Six of these hold a forklift's tubular bumper to the underside of its floor plate, and let it come off after a collision.

- Floor plate: flat underside, with an M10 thread for each part.
- Bumper tube: 25.4 mm wide, its corners rounded to 7 mm, its underside level with the plate's and its centreline 58 mm outboard of the thread. It is welded on.
- Ground clearance under the floor plate is 115 mm; take little of it.
- Loads: 10 kN on the tail, shared by all six, and a person of 1,000 N standing on the tube over one of them.
- Splash water and grit.
- 1,200 a year.

Plate and tube share one level underneath, so a flat strip across both is enough, with no bend. At 1,200 a year it is a quick laser-cut piece that can be tumbled to break its edges.

It is 9.53 mm thick, which takes less than a tenth of the ground clearance before the screw head. A person on the tube bends it with at most 1,000 N × 58 mm = 58 N m at the screw. There 49 mm of the 60 mm width is left beside the 11 mm hole: 78 MPa, low for S355. A hit on the tail puts about 1.7 kN on each screw.

The strip is 86 mm long. It reaches 22 mm inboard of the screw and ends 7 mm short of the tube's outer face, where the tube's rounded corner begins. The weld across this end lies between the strip's end face and the curve of that corner. The strip's own corners are rounded to 6 mm.

The part in OpenSCAD (millimetres):

```openscad
// Bumper tab.

$fn = 96;

T10 = 9.53;
CLEAR_M10 = 11;
BUMPER_Y = 570;
TAB_SCREW_Y = 512;

TAB_WIDTH = 60;
TAB_BACK = 22;
TAB_FRONT = BUMPER_Y + 6 - TAB_SCREW_Y;
CORNER_R = 6;

module tab() {
    translate([0, 0, -T10])
        linear_extrude(height = T10)
            difference() {
                translate([0, (TAB_FRONT - TAB_BACK) / 2])
                    offset(r = CORNER_R)
                        square([TAB_WIDTH - 2 * CORNER_R,
                                TAB_FRONT + TAB_BACK - 2 * CORNER_R], center = true);
                circle(d = CLEAR_M10);
            }
}

tab();
```
